Design the front frame of a robot's connector box. It closes the box against dust and splashes (IP54) and carries a flat plate full of plugs, which are pushed and pulled by hand with about 100 N.

Datum: the front face of the box's rim, at its centre; X to the right, Y up. The box is 380 mm wide and 176 mm high outside. Its opening is 338 × 138 mm, centred at X = 3. The rim has seven M4 nuts: at X = ±176, Y = ±78; at X = 0, Y = ±78; and at X = -176, Y = 0. A foam gasket, 2 mm thick when squeezed, lies on the rim. A second one lies between your part and the plug plate (372 × 174 mm), and the same seven screws pass through everything. Each side wall of the box has three M5 nuts, 26 mm behind the datum, at Y = 0 and ±62.

Yearly need: 200.

The gaskets need a flat, stiff frame, and the side nuts need flanges. One piece of 3 mm S235, laser-cut and folded into a U, gives both.

The front is 387 mm wide outside, which leaves 381 mm between the two flanges, 1 mm more than the box's width. At the box's own 380 mm the panel would not fit: there would be no play, and about 0.08 mm of coat on each of the four faces that meet would make it 0.3 mm too tight. The side screws draw in the 0.3 mm or so that is left at each side. The flanges are 45 mm deep and lap 40 mm behind the rim, which keeps splashes off the joint at both sides. The height is the box's 176 mm.

The opening repeats the box's 338 × 138 mm with 10 mm corners, so the plugs' rear ends pass freely. Seven 4.5 mm holes let the M4 screws through to the rim.

The side holes are 6.6 mm for M5 screws. The front screws and gaskets decide where the panel settles, and the side screws must follow. Powder coat covers the sheet.

The part in build123d (millimetres):

```python
"""Connector panel. X and Y are the brief's; Z points out of the box, and the datum, the rim's front face, lies at Z = 74."""

from collections import namedtuple
from math import atan2, cos, degrees, dist, radians, sin
from build123d import *

def polar(r, angle, about=(0, 0)):
    return (about[0] + r * cos(radians(angle)), about[1] + r * sin(radians(angle)))


def circle(d, count, first=0, about=(0, 0)):
    return [polar(d / 2, first + 360 * k / count, about) for k in range(count)]


def corners(a, b, about=(0, 0)):
    return [(about[0] + i * a, about[1] + j * b) for i in (-1, 1) for j in (-1, 1)]


PITCH = {3: 0.5, 4: 0.7, 5: 0.8, 6: 1, 8: 1.25, 10: 1.5, 12: 1.75, 16: 2, 20: 2.5}
TAP_DRILL = {3: 2.5, 4: 3.3, 5: 4.2, 6: 5, 8: 6.8, 10: 8.5, 12: 10.2, 16: 14, 20: 17.5}
CLEAR = {3: 3.4, 4: 4.5, 5: 5.5, 6: 6.6, 8: 9, 10: 11, 12: 13.5, 16: 17.5, 20: 22}
PORT = 12
PORT_PITCH = 1.5
PORT_THREAD = 13
PORT_DRILL = PORT - PORT_PITCH
LEAD_IN = 1
BOX_Y, BOX_Z0, BOX_Z1, BOX_DEPTH, BOX_T = 190, 6, 182, 71, 3
GASKET_GAP = 2
PANEL_SIDE, PANEL_SCREWS = 45, [(48, z) for z in (32, 94, 156)]
FACE_SCREWS = [(-176, 0), *corners(176, 78), *circle(156, 2, 90)]
PANEL_OPENING = ((3, 0), (338, 138))
OPENING_R = 10
Cut = namedtuple("Cut", "kind side at size top depth cored frame", defaults=(0, 0, Location()))
FACE_LIFT, DRILL_POINT = 9, 0.3


def point(side, at, level):
    """A place given by two coordinates and a level along that side's axis."""
    k = "XYZ".index(side[1])
    return Vector((*at[:k], level, *at[k:]))


def outward(side):
    return point(side, (0, 0), 1 if side[0] == "+" else -1)


def mouth(side, at, level):
    return Plane(point(side, at, level), x_dir=point(side, (1, 0), 0), z_dir=outward(side))


def tap_run_out(size):
    return 3 * PITCH[size]


def hole_profile(cut):
    """The corners (radius, z) of a round cut, from its mouth inward."""
    r, floor = cut.size / 2, -cut.depth
    if cut.kind == "seat":
        return [(r + LEAD_IN, 0), (r, -LEAD_IN), (r, floor), (0, floor)]
    if cut.kind == "lead-in":
        return [(r + LEAD_IN, 0), (r - LEAD_IN, -2 * LEAD_IN), (0, -2 * LEAD_IN)]
    if cut.kind == "tap":
        core, end = TAP_DRILL[cut.size] / 2, floor - tap_run_out(cut.size)
        return [(r, 0), (r, floor), (core, floor), (core, end), (0, end)]
    if cut.kind == "port":
        core, end = PORT_DRILL / 2, -PORT_THREAD - 2 * PORT_PITCH
        step = [(core, end), (r, end - 2 * DRILL_POINT * (core - r))] if r < core else []
        return [(PORT / 2, 0), (PORT / 2, -PORT_THREAD), (core, -PORT_THREAD), *step, (r, floor), (0, floor - DRILL_POINT * cut.size)]
    return [(r, 0), (r, floor), (0, floor - DRILL_POINT * cut.size * (cut.kind == "blind"))]


def machine(cuts):
    """Cuts features into the part that is being built. Kinds: face, seat (H7, with a lead-in), lead-in, pocket, slot (between its two places),
    drill, blind, ream, dowel (blind, reamed), tap, tap through, gland, port."""
    for cut in cuts:
        if cut.kind == "slot":
            (x0, y0), (x1, y1) = cut.at
            shape = Rot(0, 0, degrees(atan2(y1 - y0, x1 - x0))) * slot((0, 0), dist(*cut.at) + cut.size, cut.size)
            add(Solid.extrude(shape, (0, 0, -cut.depth)).moved(mouth(cut.side, ((x0 + x1) / 2, (y0 + y1) / 2), cut.top).location), mode=Mode.SUBTRACT)
            continue
        if cut.kind == "face" and isinstance(cut.size, tuple):
            tool = block((-cut.size[0] / 2, cut.size[0] / 2), (-cut.size[1] / 2, cut.size[1] / 2), (0, FACE_LIFT))
        elif cut.kind == "face":
            tool = rod("Z", (0, 0), cut.size, 0, FACE_LIFT)
        else:
            tool = turned([(0, 0), *hole_profile(cut)])
        add([tool.moved(cut.frame * mouth(cut.side, at, cut.top).location) for at in cut.at], mode=Mode.SUBTRACT)


def turned(profile):
    """A solid of revolution about Z from (radius, z) corners."""
    with BuildPart() as part:
        revolve(Plane.XZ * outline(profile), axis=Axis.Z)
    return part.part


def block(x, y, z):
    return Solid.make_box(x[1] - x[0], y[1] - y[0], z[1] - z[0], Plane((x[0], y[0], z[0])))


def rod(side, at, d, start, end):
    """A cylinder along an axis, between two levels."""
    return Solid.make_cylinder(d / 2, abs(end - start), mouth("+" + side, at, min(start, end)))


def outline(points, radius=0):
    """A closed polygon; a third number in a corner is its own radius."""
    face = Face(Wire.make_polygon([p[:2] for p in points]))
    for p in points:
        if r := (p[2] if len(p) > 2 else radius):
            face = face.fillet_2d(r, [face.vertices().sort_by_distance((*p[:2], 0))[0]])
    return face if face.normal_at().Z > 0 else -face


def oblong(size, about=(0, 0), radius=0):
    a, b, c, d = corners(size[0] / 2, size[1] / 2, about)
    return outline([a, c, d, b], radius)


def slot(about, length, width):
    with BuildSketch() as sketch:
        with Locations(about):
            SlotOverall(length, width)
    return sketch.sketch.face()


def folded(points, t):
    """The section of a strip of thickness t, folded square at the corners of a line that runs along its right-hand face."""
    ways = [(Vector(b) - Vector(a)).normalized() for a, b in zip(points, points[1:])]
    lefts = [Vector(-w.Y, w.X) * t for w in ways]
    turns = [a.cross(b).Z for a, b in zip(ways, ways[1:])]
    shifts = [lefts[0], *[a + b for a, b in zip(lefts, lefts[1:])], lefts[-1]]
    right = [(*p, r) for p, r in zip(points, [0, *[2 * t if s > 0 else t for s in turns], 0])]
    left = [(p[0] + s.X, p[1] + s.Y, r) for p, s, r in zip(points, shifts, [0, *[t if s > 0 else 2 * t for s in turns], 0])]
    return outline(right + left[::-1])


def holes(side, places, d, top, depth):
    return Cut("drill", side, places, d, top, depth)


BOX_MID, BOX_H = (BOX_Z0 + BOX_Z1) / 2, BOX_Z1 - BOX_Z0
PANEL_HOLES = [(z - BOX_MID, x) for x, z in PANEL_SCREWS]
RIM_Z = BOX_DEPTH + BOX_T
PANEL_PLAY = 0.5  # between the box and each flange, before both are coated
PANEL_Y, PANEL_Z = BOX_Y + PANEL_PLAY + BOX_T, RIM_Z + GASKET_GAP + BOX_T

with BuildPart() as part:
    back = PANEL_Z - PANEL_SIDE
    extrude(Plane.XZ * folded([(PANEL_Y, back), (PANEL_Y, PANEL_Z), (-PANEL_Y, PANEL_Z), (-PANEL_Y, back)], BOX_T), BOX_H / 2, both=True)
    extrude(Plane.XY.offset(PANEL_Z) * oblong(PANEL_OPENING[1], PANEL_OPENING[0], OPENING_R), -BOX_T, mode=Mode.SUBTRACT)
    machine([holes("+X", PANEL_HOLES, CLEAR[6], PANEL_Y, 2 * PANEL_Y), holes("+Z", FACE_SCREWS, CLEAR[4], PANEL_Z, BOX_T)])

result = part.part
```
